Design the shaft that turns the drive roller of a small conveyor. All distances are from the belt's centre line. The roller sits on two hubs with 12.1 mm bores, 58 to 78 mm out, each held by an M4 set screw at 74 mm. Two ball bearings, 10 mm bore and 8 mm wide, have their inner faces 85 mm out; they must slide on by hand, and the far one must tolerate 0.5 mm of error in that spacing. On the motor side, a stop ring with a 10 mm bore has its M4 set screw at 107 mm, and a coupling hub with a 10 mm bore covers 113 to 126 mm. The belt pulls with 180 N, shared by the bearings, and the motor gives 1.26 N m at most, at 92 rpm. It runs indoors; one is needed a year.

The bores settle the diameters: 12 mm between the bearings and just under 10 mm outside them. Bright 12 mm bar in stainless steel 303 needs no turning in the middle and cuts cleanly, so only the ends are turned. The shaft is 220 mm long.

The journals are 9.98 mm, for bearings that slide on by hand. The near shoulder stands at 85 mm and locates the shaft. The far one stands at 84.5 mm, which gives the 0.5 mm of float. Beyond the near bearing the stub drops to 9.96 mm, so ring and coupling pass easily.

Three flats, about 0.5 mm deep, take the set screws and keep their burrs off the fits. Two are 10 mm long, under the hubs. One of 24 mm serves both stop ring and coupling.

Strength isn't critical: 1.26 N m in the flatted stub gives about 16 × 1260 / (π × 9.5³) = 7.5 MPa. Half the belt's pull, 21 mm from the bearing's middle, bends the 12 mm part with 90 × 21 / (π × 12³ / 32) = 11 MPa.

The part in FreeCAD (millimetres):

```python
"""Drive shaft."""

import FreeCAD as App
import Part
from FreeCAD import Vector

SIDES = (-1, 1)  # near, far
LEAD_IN = 0.5
INSIDE = 83  # from the belt's centre line to the conveyor's side plates; the bearings stand against their outer faces
ROLLER_L = 140
CAP_T = 8
ROLLER_END = ROLLER_L / 2 + CAP_T
B6000 = (10, 15.1, 26, 8)
SHAFT_D = 12
SHAFT_TIP = 126
FLAT = 0.5
FLOAT = 0.5
JOURNAL_D, STUB_D = 9.98, 9.96  # journals 10 f7: the bearings slide on by hand, with a low-strength retaining compound; the stub is looser
SHEET_T = 2
PLATE_OUT = INSIDE + SHEET_T


def turned(profile):
    """Revolves a half section, given as (diameter, z), about z."""
    points = [Vector(d / 2, 0, z) for d, z in profile]
    section = Part.Face(Part.makePolygon(points + points[:1]))
    return section.revolve(Vector(0, 0, 0), Vector(0, 0, 1), 360)


SHAFT_OUTLINE = [(JOURNAL_D - 2 * LEAD_IN, PLATE_OUT + B6000[3] + 1), (JOURNAL_D, PLATE_OUT + B6000[3] + 1 - LEAD_IN), (JOURNAL_D, PLATE_OUT - FLOAT), (SHAFT_D, PLATE_OUT - FLOAT),
                 (SHAFT_D, -PLATE_OUT), (JOURNAL_D, -PLATE_OUT), (JOURNAL_D, -PLATE_OUT - B6000[3] + LEAD_IN), (STUB_D, -PLATE_OUT - B6000[3]),
                 (STUB_D, LEAD_IN - SHAFT_TIP), (STUB_D - 2 * LEAD_IN, -SHAFT_TIP)]
SHAFT_FLATS = [(SHAFT_D / 2 - FLAT, s * (ROLLER_END - CAP_T / 2), 10) for s in SIDES] + [(B6000[0] / 2 - FLAT, 12 - SHAFT_TIP, 24)]  # height, middle, length

part = turned([(0, SHAFT_OUTLINE[0][1]), *SHAFT_OUTLINE, (0, -SHAFT_TIP)])
for height, z, length in SHAFT_FLATS:
    part = part.cut(Part.makeBox(2, SHAFT_D, length, Vector(height, -SHAFT_D / 2, z - length / 2)))

result = part
Part.show(result)
```
